A camera must hang under the smooth, painted 80 mm barrel of a water cannon without drilling it. Two of these pieces, identical and facing each other, grip the barrel and hold the camera's arm. Measure from the barrel's axis at the middle of the clamp. The arm is a 10 mm plate in the vertical plane through that axis; its top edge is 52 mm below the axis, and it has two 5.5 mm holes 60 mm below, 44 mm to the front and rear. Camera and arm weigh about 1 kg, with their centre 160 mm ahead of the clamp and 175 mm below the axis. The barrel tilts from 30 degrees up to straight down and shakes with the jet. The air is damp. 800 pieces a year.

One bent strip can do both jobs. I laser-cut it from 3 mm 5052, which bends well, roll a saddle to 40 mm radius, and bend both ears back. Two equal pieces then make the clamp.

Each saddle is 36 mm wide and wraps 140 degrees, about 98 mm of the barrel's skin. That spreads the grip and spares the paint.

The lower ears close on the 10 mm arm. They widen to 108 mm, so that their screws reach the arm's holes, 88 mm apart. The weight's moment about them is greatest with the barrel 30 degrees up: 9.8 × 0.2 = 2 N m, only 22 N at each screw.

The upper ears also stand 10 mm apart, with nothing between them. Two screws, 54 mm above the axis and 18 mm apart, pull them together and tighten the saddle. All holes are 5.5 mm. The piece is tumbled and powder coated.

CAD program (build123d, mm):

```python
"""Clamp half."""

import math
from build123d import *

barrel_d = 80
clamp_w = 36
clamp_t = 3
clamp_r = 3
clamp_wrap = 70
clamp_top = 60
clamp_hole = (9, 54)
rail_length, rail_from, rail_end, rail_r, rail_hole = 108, 49, 69, 3, (44, 60)
arm_t = 10
clear = {3: 3.4, 4: 4.5, 5: 5.5, 6: 6.6, 8: 9}
DOWN = (Align.CENTER, Align.CENTER, Align.MAX)


def hole(d, depth):
    Cylinder(d / 2, depth, align=DOWN, mode=Mode.SUBTRACT)


def facing(origin, normal, along=None):
    return Plane(origin=origin, x_dir=along, z_dir=normal)


wrap = math.radians(clamp_wrap)
clamp_flat = ((barrel_d / 2 + clamp_r + clamp_t) * math.cos(wrap) - clamp_r - clamp_t - arm_t / 2) / math.sin(wrap)
clamp_ear = (barrel_d / 2 + clamp_r + clamp_t) * math.sin(wrap) + clamp_flat * math.cos(wrap)
clamp_holes = [(s * clamp_hole[0], clamp_hole[1]) for s in (1, -1)] + [(s * rail_hole[0], -rail_hole[1]) for s in (1, -1)]

with BuildPart() as part:
    with BuildSketch(Plane.YZ):
        with BuildLine():
            edge = Line((arm_t / 2, clamp_top), (arm_t / 2, clamp_ear))
            for radius, angle, straight in ((clamp_r + clamp_t, clamp_wrap, clamp_flat), (barrel_d / 2, -2 * clamp_wrap, clamp_flat), (clamp_r + clamp_t, clamp_wrap, rail_end - clamp_ear)):
                edge = JernArc(edge @ 1, edge % 1, radius, angle)
                edge = Line(edge @ 1, edge @ 1 + edge % 1 * straight)
            offset(amount=clamp_t, side=Side.LEFT)
        make_face()
    extrude(amount=clamp_w / 2, both=True)
    with BuildSketch(Plane.XZ.offset(-arm_t / 2)):
        with Locations((0, -rail_from)):
            RectangleRounded(rail_length, rail_end - rail_from, rail_r, align=(Align.CENTER, Align.MAX))
    extrude(amount=-clamp_t)
    with Locations(*[facing((x, arm_t / 2, z), (0, -1, 0)) for x, z in clamp_holes]):
        hole(clear[5], clamp_t)

result = part.part
```
